This block holds the driven end of a 20 mm ball screw, on the left-to-right axis of a welding gantry. It takes all of the screw's thrust: 2,155 N at the motor's peak, in either direction.

- Bearings: an angular contact pair, each 15 × 32 × 9 mm. A cap with four M4 screws on a 30 mm square presses on the outer ring, which must stand slightly proud.
- Datum: the outer face of the pair. The block may reach 57 mm back from it: from 58 mm on, the heads of the M6 screws that hold the module down stand on the floor.
- It stands in a trough 68 mm wide, whose floor is 31 mm below the screw's axis. A cover lies 40 mm above the axis.
- The floor has M5 threads 25.5 mm each side of the axis, 7.3 and 39.3 mm back, and fixed 5 mm dowels at the same width, 23.3 mm back, which stand 8 mm out of it.
- The screw must line up with its motor. 120 a year.

Thrust acts 31 mm above the floor, so the block has to resist sliding and tipping. The two dowels take the sliding: 2,155 / (2 × 19.6) = 55 MPa of shear. Four M5 screws resist tipping. If only the far row works, 39 mm from the block's edge, each screw there sees 2,155 × 31 / 39 / 2 = 860 N.

Those two rows set the length of 46 mm: 18 mm for the bearings and 28 mm behind them. The block is 66 mm wide, for 1 mm of room each side, and 52 mm high, which leaves 5 mm of metal over the bearings.

I mill it from 6061 bar. The seat is 32 mm across and 17.7 mm deep, so the rings stand 0.3 mm proud and the cap clamps them. A 28 mm bore leaves a 2 mm shoulder behind the outer ring and lets the screw pass. The 5.03 mm dowel holes are reamed in a jig that locates in the bearing seat, so they follow the axis.

The part in CadQuery (millimetres):

```python
"""Fixed block 20.

The screw's axis is z, and y points up. z = 0 is the block's outer face, 0.3 behind the bearings' outer face; the block reaches back toward -z.
"""

import cadquery as cq

PITCH = {4: 0.7}
CLEAR = {5: 5.5}
HEAD_ROOM = {5: 9.5}
DOWEL_L = 16
DOWEL_SLIP = 5.03
REAM_STOCK = 0.2
LEAD_IN = 0.5
bearing_d, bearing_w = 32, 9  # 7002 and 6002 bearings
trough, block_holes, cap_holes = 68, 51, 30
BASE_FLOOR = 10
SCREW_Z = 41
BLOCK_TOP = 62
FIXED_LIP = 28
FIXED_ROWS = 32
RING_PROUD = 0.3  # the outer rings stand out of their seat, so that the cap clamps them


def turned(*profile):
    """A solid of revolution about z, from (diameter, depth) corners, reaching down from z = 0."""
    points = [(d / 2, -depth) for d, depth in profile]
    return cq.Workplane("XZ").polyline(points).close().revolve(360, (0, 0), (0, 1)).val()


def tap(m, depth):
    """A blind tapped hole, drilled three pitches deeper than the thread."""
    core, floor = round(m - PITCH[m] + 0.01, 1), depth + 3 * PITCH[m]
    return turned((0, 0), (m, 0), (m, depth), (core, depth), (core, floor), (0, floor + 0.3 * core))


def ream(d, depth=DOWEL_L / 2 + 1):
    """A blind hole for a dowel."""
    core = round(d - REAM_STOCK, 1)
    return turned((0, 0), (d, 0), (d, depth), (core, depth), (core, depth + 0.5), (0, depth + 0.5 + 0.3 * core))


def seat(d, depth):
    """A bored seat with a lead-in."""
    return turned((0, 0), (d + 2 * LEAD_IN, 0), (d, LEAD_IN), (d, depth), (0, depth))


t = 2 * bearing_w + FIXED_LIP
foot, top = BASE_FLOOR - SCREW_Z, BLOCK_TOP - SCREW_Z
cap_screw = tap(4, 9)
dowel = ream(DOWEL_SLIP)

support = (
    cq.Workplane("XY", origin=(0, foot, -t))
    .box(trough - 2, top - foot, t, centered=(True, False, False))
    .edges("|Z")
    .fillet(1)
)

# Through holes that sink a cap screw's head 0.5 under the face.
support = (
    support.copyWorkplane(cq.Workplane("ZX", origin=(0, top, -t / 2)))
    .rarray(FIXED_ROWS, block_holes, 2, 2)
    .cboreHole(CLEAR[5], HEAD_ROOM[5], 5 + 0.5)
)

support = (
    support.copyWorkplane(cq.Workplane("XZ", origin=(0, foot, -t / 2)))
    .pushPoints([(-block_holes / 2, 0), (block_holes / 2, 0)])
    .cutEach(lambda loc: dowel.moved(loc), True)
)

support = (
    support.cut(cq.Workplane(obj=seat(bearing_d, 2 * bearing_w - RING_PROUD)))
    .copyWorkplane(cq.Workplane("XY"))
    .pushPoints([(0, 0)])
    .hole(bearing_d - 4)
)

support = (
    support.copyWorkplane(cq.Workplane("XY"))
    .rarray(cap_holes, cap_holes, 2, 2)
    .cutEach(lambda loc: cap_screw.moved(loc), True)
)

result = support
```
